A small gear motor hangs from two M1.6 screws with only 1 mm of thread, and this part must keep it from twisting if they loosen. The motor is 12 × 10 mm in section, centred on the turntable axis, and with its solder tags reaches 27 mm down from the underside of a wooden deck; it stalls at 0.12 N m and must still draw out downward for repair. Three legs, 3 mm thick, stand under the deck at 90°, 210° and 330°, with the 12 mm side of the motor square to the first; their inner tips are 11 mm from the axis. A curved slot goes right through the deck between radii 8.3 and 13.7 mm; the turntable's end-stop finger runs in it and ends 0.7 mm above the deck's underside. Indoor use, 100 a year.

A flat collar glued under the deck does the job, laser-cut from 3 mm plywood. Its window is 12.3 × 10.3 mm, so the motor slides through with 0.15 mm a side but cannot turn far. At stall the corners push with about 0.12/0.012 = 10 N each, which is little for wood on edge.

The outside is a 30 mm circle. That carries the collar 1.3 mm past the deck's curved slot, so it can be glued to the wood on both sides of it and ties the two together. The collar closes the slot from below, and the finger clears it by 0.7 mm, so glue that squeezes into the slot must be wiped out before it sets.

Three slots, 3.25 mm wide and open outward, take the legs. They start at 10.7 mm, 0.3 mm short of the leg tips, so that the legs seat on the deck and not here. The thinnest wood left, between a window corner and a slot, is 2.8 mm.

The model, in build123d:

```python
"""Motor cradle. The turntable axis is z; z = 0 is the lower face, and the face at z = 3 is glued to the underside of the deck."""

from build123d import *

PLY = 3
PLAY = 0.25  # of a tab in its slot, taken up by the glue
SLOT = PLY + PLAY
LEG_ANGLES = (90, 210, 330)
LEG_TIP = 11  # inner end of the leg, from the axis
CRADLE_D = 30
CRADLE_PLAY = 0.3  # round the gearbox, and before the tips of the legs
MOTOR_W, MOTOR_H = 12, 10

with BuildPart() as cradle:
    with BuildSketch():
        Circle(CRADLE_D / 2)
        Rectangle(MOTOR_W + CRADLE_PLAY, MOTOR_H + CRADLE_PLAY, mode=Mode.SUBTRACT)
        with PolarLocations(LEG_TIP - CRADLE_PLAY, len(LEG_ANGLES), LEG_ANGLES[0]):
            Rectangle(CRADLE_D, SLOT, align=(Align.MIN, Align.CENTER), mode=Mode.SUBTRACT)
    extrude(amount=PLY)

result = cradle.part
```
